A hoist's spring-applied brake presses a spinning disc between a moving armature and a fixed face. The fixed face is your part.

It lies on the motor's cast aluminium cover. Round the motor's axis, the cover supports it on a ring of 31 to 42 mm diameter and on three bosses of 8.5 mm, at radius 30 and 120° apart. An M4 screw goes into each boss. On the same screws, spacers of 7 mm outside diameter stand on your part. They set the brake's air gap of 0.3 mm, which has no adjuster.

The disc rubs on it between diameters 36 and 52, pressed by 262 N, with friction of 0.35, at up to 3,000 rpm. The disc's hub, 25.8 mm over its corners, turns through the middle. The brake runs dry.

Please plan for 4,000 a year.

The aluminium cover would wear under the disc, and it has no closed face there: its ring ends at 42 mm while the disc rubs out to 52. A flat steel plate gives a hard, whole surface. It is laser-cut from C45, hardened, and ground on both faces.

Disc and spacers stand on the same face, so the plate's thickness drops out of the air gap but its flatness doesn't. That is why it is ground after hardening.

At 1.8 mm it is stiff enough. The disc presses with 262 / 1,106 mm² = 0.24 N/mm² and overhangs the cover's ring by 5 mm: 0.24 × 5² / 2 × 6 / 1.8² = 5.6 N/mm².

The 30 mm bore clears the hub's corners by 2.1 mm. The outside is 72 mm, which leaves 3.75 mm of steel beyond the 4.5 mm screw holes. This face takes 262 × 0.35 × 0.022 = 2.0 N m, or 2.0 / (3 × 0.030) = 22 N at each screw.

The part in build123d (millimetres):

```python
"""Friction plate."""

from math import cos, radians, sin, tan
from build123d import *

def polar(radius, angle, centre=(0, 0)):
    return (centre[0] + radius * cos(radians(angle)), centre[1] + radius * sin(radians(angle)))


CLEAR = {3: 3.4, 4: 4.5, 5: 5.5}
BRAKE_D = 72
BRAKE_CIRCLE = 30
PLATE_T = 1.8
BRAKE_SCREWS = [polar(BRAKE_CIRCLE, a) for a in (60, 180, 300)]
CUT = Mode.SUBTRACT


def upright(centre=(0, 0), z=0):
    return Plane((*centre, z))


def turned(profile, at=Plane.XY, mode=Mode.ADD):
    """Revolves (radius, height) corners about the normal of one plane or several. A pair of points is an arc through the first; a third number rounds that corner."""
    with BuildSketch() as half:
        with BuildLine():
            here = profile[0][:2]
            for step in [*profile[1:], profile[0]]:
                if isinstance(step[0], tuple):
                    ThreePointArc(here, *step[:2])
                    here = step[1]
                else:
                    Line(here, step[:2])
                    here = step[:2]
        make_face()
        for corner in profile:
            if len(corner) > 2:
                fillet(half.vertices().sort_by_distance(corner[1] if isinstance(corner[0], tuple) else corner[:2])[0], corner[2])
    solid = revolve(Plane.XZ * half.sketch, Axis.Z, mode=Mode.PRIVATE).solid()
    add([solid.moved(plane.location) for plane in (at if isinstance(at, list) else [at])], mode=mode)


def boss(d, start, end, at=Plane.XY, draft=0, mode=Mode.ADD):
    """A round of diameter d at start, which widens toward end by the draft."""
    turned([(0, start), (d / 2, start), (d / 2 + abs(end - start) * tan(radians(draft)), end), (0, end)], at, mode)


def bore(d, start, end, at=Plane.XY, draft=0):
    boss(d, start, end, at, draft, CUT)


with BuildPart() as plate:
    boss(BRAKE_D, 0, PLATE_T)
    bore(30, 0, PLATE_T)
    bore(CLEAR[4], 0, PLATE_T, [upright(at) for at in BRAKE_SCREWS])

result = plate.part
```
